Indoor rover, six driven wheels, turned by skidding: the tyre has to grip, yet be dragged sideways all day. Datum: the wheel's middle plane.

- Axle height 32.5 mm.
- Rim: 25 mm wide, lips 53 mm across. Bead seats are 49.8 mm across, from 8.4 to 11.1 mm either side, with 52 mm humps inside them.
- Foam ring inside: 48 to 60.2 mm across, 13.6 mm wide.
- Keep within 15 mm either side.
- Load: 4.1 N normally, 49 N when set down hard. Up to 590 rpm.
- Vinyl, wood and short carpet, dry.
- Used on both sides of the rover: 3,000 a year.

Natural rubber grips smooth floors, resists abrasion and stretches enough to fit a one-piece rim: from 49.9 mm at the bead over a 53 mm lip is 6%. It is compression moulded.

The tyre is 65 mm across, from the axle height, and 26 mm wide. The tread is 2.4 mm thick, so its inside meets the foam ring, which supports it without air. The beads follow the rim's lips, seats and humps with 0.03 mm of clearance for glue, and the humps stop them from sliding inward in a skid.

Three ring grooves, 1 mm wide and up to 0.7 mm deep, run around the tread. Twenty-four V grooves cross it, their arms swept 28 degrees from the axle's direction, up to 0.85 mm deep, and leave at least 1.5 mm of rubber beneath. The V gives the tyre a direction, so one moulding serves both sides by being turned round.

CAD program (CadQuery, mm):

```python
"""Tyre. The V grooves point to -x at the top."""

import math
import cadquery as cq

WHEEL_D, TYRE_W = 65, 26
RIM_D = 53
RIM_W = 25
LIP_T = 1.1
SEAT_D, SEAT_W, HUMP_D, RIM_FILLET = 49.8, 2.7, 52, 0.5
CROWN_DROP, CROWN_W, SIDEWALL_R = 0.4, 19, 29
TYRE_WALL = 2.4
TREADS, TREAD_SWEEP, TREAD_W, GROOVE, GROOVE_DEPTH, RING_GROOVE_Z = 24, 28, 23, 1, 0.7, 5.6
BEAD_GAP = 0.03


def tan(degrees):
    return math.tan(math.radians(degrees))


def polar(radius, degrees):
    return radius * math.cos(math.radians(degrees)), radius * math.sin(math.radians(degrees))


def bead_seat(side):
    """One side of the rim's outer section, from the lip to the hump."""
    lip = RIM_W / 2 - LIP_T
    seat = lip - 0.3
    hump = seat - SEAT_W - 0.2
    points = [(RIM_D / 2, RIM_W / 2), (RIM_D / 2, lip), (SEAT_D / 2, seat), (SEAT_D / 2, seat - SEAT_W),
              (HUMP_D / 2, hump)]
    return [(r, side * z) for r, z in points]


r, side, inner = WHEEL_D / 2, TYRE_W / 2, WHEEL_D / 2 - TYRE_WALL
arm = TREAD_W / 2 / math.cos(math.radians(TREAD_SWEEP))
top, bottom = [[(x + BEAD_GAP, z) for x, z in bead_seat(s)] for s in (1, -1)]

tyre = (
    cq.Workplane("XZ")
    .moveTo(r - CROWN_DROP, -CROWN_W / 2)
    .threePointArc((r, 0), (r - CROWN_DROP, CROWN_W / 2))
    .radiusArc((SIDEWALL_R, side), -3.5)
    .radiusArc(top[0], -8)
    .polyline(top[1:] + [(SIDEWALL_R - 1.5, side - 2.8)], includeCurrent=True)
    .radiusArc((inner, CROWN_W / 2 - 2.5), 3)
    .lineTo(inner, 2.5 - CROWN_W / 2)
    .radiusArc((SIDEWALL_R - 1.5, 2.8 - side), 3)
    .polyline(bottom[::-1], includeCurrent=True)
    .radiusArc((SIDEWALL_R, -side), -8)
    .radiusArc((r - CROWN_DROP, -CROWN_W / 2), -3.5)
    .close()
    .revolve(360, (0, 0, 0), (0, 1, 0))
)

# bead seat corners
tyre = (
    tyre.edges("%CIRCLE")
    .filter(lambda e: abs(e.radius() - SEAT_D / 2 - BEAD_GAP) < 1e-3)
    .fillet(RIM_FILLET)
)

# ring grooves
tyre = tyre.cut(
    cq.Workplane("XZ")
    .pushPoints([(r, k * RING_GROOVE_Z) for k in (-1, 0, 1)])
    .rect(2 * GROOVE_DEPTH, GROOVE)
    .revolve(360, (0, 0, 0), (0, 1, 0))
)

# V grooves
upper, lower = [
    cq.Workplane("XZ", origin=(-TREAD_W / 4 * tan(TREAD_SWEEP), r - GROOVE_DEPTH - 0.2, 0))
    .center(*polar(arm / 2, angle))
    .slot2D(arm + GROOVE, GROOVE, angle)
    .extrude(-3)
    for angle in (90 - TREAD_SWEEP, TREAD_SWEEP - 90)
]
vee = upper.union(lower)
tyre = tyre.cut(cq.Workplane("XY").polarArray(0, 0, 360, TREADS).eachpoint(lambda loc: vee.val().moved(loc)))

result = tyre
```
